A 125 A breaker opens each pole with a swinging contact arm. Sizes are in mm from the arm's pivot pin with the contacts closed; "ahead" is toward the contact.
- Pin: 3 diameter, in a moulded crossbar whose slot is 4.3 wide at its floor. In the centre pole two steel links, 4.2 apart, flank the arm.
- Contact tip: 5.5 square, brazed underneath, centred 28 ahead, its joint 1 below the pin.
- Spring: 5.4 diameter, pushing up with 24.8 N at 13 behind and 1 below.
- Braid: 8 wide, welded on top, 11 to 15.5 behind and 5.5 above.
- The crossbar turns 5.5° before its lip, 7 ahead and 5.2 below the pin, lifts the arm. The spring must then push squarely.
- The arm swings through a slot 6 wide.
- About 3.5 A/mm² along the arm; up to 5.5 over a few millimetres.
- 600,000 a year.

Copper 4 mm thick fits between the links with 0.1 mm a side, so one arm serves all three poles. It is stamped flat, with the profile doing all the work and no bends.

Ahead of the pin the arm is 9 mm deep: 125 A/36 mm² = 3.5 A/mm². Round the pin it deepens to 12.5 mm, which leaves (12.5 − 3.05) × 4 = 38 mm² beside the hole. This belly also gives the crossbar's lip a straight edge to lift. The tail is only about 6 mm deep, or 5.2 A/mm², but the current crosses just a few millimetres of it to reach the braid.

The spring's 24.8 N at 13 mm becomes 24.8 × 13/28 = 11.5 N at the tip. The tail's underside slopes by 5.5°, so it is square to the spring once the contacts are open.

The 3.05 mm pivot hole is drilled, which gives the pin a straight bore through the full 4 mm.

The model, in OpenSCAD:

```openscad
// Moving arm.

$fn = 96;

FLOOR = 3;
SHAFT = [-7, 16];
WRIST = [6, 16];
WIPE = 5.5;
PIN = 3;
STRAP_T = 2.5;
STRAP_R = 2;
ARM_T = 4;
ARM_BELLY = 11.5;
TAIL_Y = -10.5;
TAIL_Z = [15, 21.5];
CONTACT_Y = 34;
TIP_T = 1.5;
TIP_Z = FLOOR + 2 * (STRAP_T + STRAP_R);

ARM_Z = TIP_Z + 2 * TIP_T;
ARM_END = CONTACT_Y + 3;
ARM_EYE = PIN + 0.05;
TAIL = [for (y = [TAIL_Y, -1.5])
    [y, TAIL_Z[0] + (y - SHAFT[0]) * tan(WIPE), 0.8]];  // square to the contact spring when open
ARM_OUTLINE = concat(TAIL, [
    [3, ARM_BELLY, 2], [14.5, ARM_BELLY, 2], [18.5, ARM_Z, 2], [ARM_END, ARM_Z, 0.8],
    [ARM_END, 19.5, 2], [32, 24, 2], [4, 24, 2], [-1, TAIL_Z[1], 2], [TAIL_Y, TAIL_Z[1], 1]
]);

function heading(a, b) = atan2(b[1] - a[1], b[0] - a[0]);

function polar(r, angle) = r * [cos(angle), sin(angle)];

// The arc of radius b[2] that rounds corner b between its neighbours a and c.
function rounded(a, b, c) =
    let (
        way = heading(a, b),
        turn = (heading(b, c) - way + 540) % 360 - 180,
        r = b[2],
        side = sign(turn) * 90,
        start = [b[0], b[1]] - polar(r * abs(tan(turn / 2)), way),
        centre = start + polar(r, way + side),
        steps = ceil($fn * abs(turn) / 360)
    )
    [for (i = [0 : steps]) centre + polar(r, way - side + turn * i / steps)];

// A face from its corners; the third number rounds that corner.
module outline(corners) {
    n = len(corners);
    polygon([for (i = [0 : n - 1])
        each rounded(corners[(i + n - 1) % n], corners[i], corners[(i + 1) % n])]);
}

// Extrudes a (y, z) outline from x0 to x1.
module across(x0, x1) {
    translate([x0, 0, 0])
        rotate([90, 0, 90])
            linear_extrude(height = x1 - x0)
                children();
}

module arm() {
    across(-ARM_T / 2, ARM_T / 2)
        difference() {
            translate(-WRIST) outline(ARM_OUTLINE);
            circle(d = ARM_EYE);
        }
}

arm();
```
